Each carton guide on our conveyor decks stands on two of these posts, so we need 480 a year.

Put the datum on the deck, in the middle of the post's foot, with y along the guide and z up. The deck has M5 threads below it at y ±31. The guide has a round stem of 10 mm that passes through the post square to y, centred at y 0, z 77. Technicians slide it in or out to set the lane's width and fix it without tools. Half of the posts, which should all be alike, also hold a photocell, threaded M12 x 1 and 28 long, parallel to the stem at y 7, z 42. The guide's back runs 14 mm from the datum, so keep clear of that.

A carton can push the stem with 100 N along its axis, and the stem must not slip. Cardboard dust, no water.

All holes for the stem and the photocell run one way, so the post can be a profile cut from 15 mm plate. I choose 6061: light, easy to tap, and anodised it needs no paint.

The post is 44 wide and 90 high on a foot 80 long and 9 thick. Screw heads of 8.5 mm at ±31 start 1.25 mm outside the root fillets of 3.5, which is why the foot is that long.

A 10.5 hole lets the stem slide. It is centred at z 77.25, so the stem lies at 77 once pressed onto the hole's floor. An M5 thread from the top takes a thumb screw. At 0.5 N m it presses with about 500 N, and two faces at 0.15 friction hold 150 N.

The photocell screws into its own M12 x 1 thread. Tipping is light: 100 x 77/7.5 is about 1 kN, shared by two M5 screws, and bending above the foot is 4 MPa.

The model, in FreeCAD:

```python
"""Guide bracket, drawn lying down from the brief's datum: x here runs along the guide (the brief's y), y up (its z) and z along the stem (its x)."""

import FreeCAD as App
import Part
from FreeCAD import Vector

Y, Z = Vector(0, 1, 0), Vector(0, 0, 1)
SIDES = (-1, 1)
CLEAR = {3: 3.4, 4: 4.5, 5: 5.5, 6: 6.6, 8: 9, 10: 11, 12: 13.5}  # screw holes, ISO 273 medium
DECK = 550
SKIN = 2
PANEL_TOP = DECK - 4
GUIDE_Z = 625
STEM_D = 10
STEM_HOLE = 10.5
GUIDE_POST_Y = 265
GUIDE_POST_T = 15
GUIDE_POST_W = 44
GUIDE_POST_H = 90
GUIDE_FOOT_W, GUIDE_FOOT_H, GUIDE_SCREW_Y = 80, 9, 31
EYE_Y = 272
EYE_Z = 590
EYE_D = 12


def rods(d, points, axis, length):
    """Round bars that start at points and run along axis."""
    return [Part.makeCylinder(d / 2, length, Vector(*p), axis) for p in points]


def holes(shape, d, points, axis, depth):
    return shape.cut(rods(d, points, axis, depth))


def plate(points, thickness, radii):
    """A plate through points, centred on z = 0; radii rounds the corners of those numbers."""
    corners = [Vector(x, y, -thickness / 2) for x, y in points]
    face = Part.Face(Part.makePolygon(corners + corners[:1]))
    solid = face.extrude(Vector(0, 0, thickness))
    for k, radius in radii.items():
        middle = Vector(*points[k], 0)
        edges = [e for e in solid.Edges if e.CenterOfMass.distanceToPoint(middle) < 0.001]
        solid = solid.makeFillet(radius, edges)
    return solid


COVER_TOP = PANEL_TOP + SKIN


def guide_bracket_plate():
    w, foot = GUIDE_POST_W / 2, GUIDE_FOOT_W / 2
    points = [(-foot, 0), (foot, 0), (foot, GUIDE_FOOT_H), (w, GUIDE_FOOT_H), (w, GUIDE_POST_H), (-w, GUIDE_POST_H), (-w, GUIDE_FOOT_H), (-foot, GUIDE_FOOT_H)]
    return plate(points, GUIDE_POST_T, radii={3: 3.5, 4: 8, 5: 8, 6: 3.5})


bracket = guide_bracket_plate()
bracket = holes(bracket, STEM_HOLE, [(0, GUIDE_Z - COVER_TOP + (STEM_HOLE - STEM_D) / 2, -GUIDE_POST_T / 2)], Z, GUIDE_POST_T)  # the knob presses the stem onto its floor
bracket = holes(bracket, EYE_D, [(EYE_Y - GUIDE_POST_Y, EYE_Z - COVER_TOP, -GUIDE_POST_T / 2)], Z, GUIDE_POST_T)
bracket = holes(bracket, CLEAR[5], [(s * GUIDE_SCREW_Y, 0, 0) for s in SIDES], Y, GUIDE_FOOT_H)
bracket = holes(bracket, 5, [(0, GUIDE_POST_H, 0)], -Y, GUIDE_POST_H - GUIDE_Z + COVER_TOP)

result = bracket
Part.show(result)
```
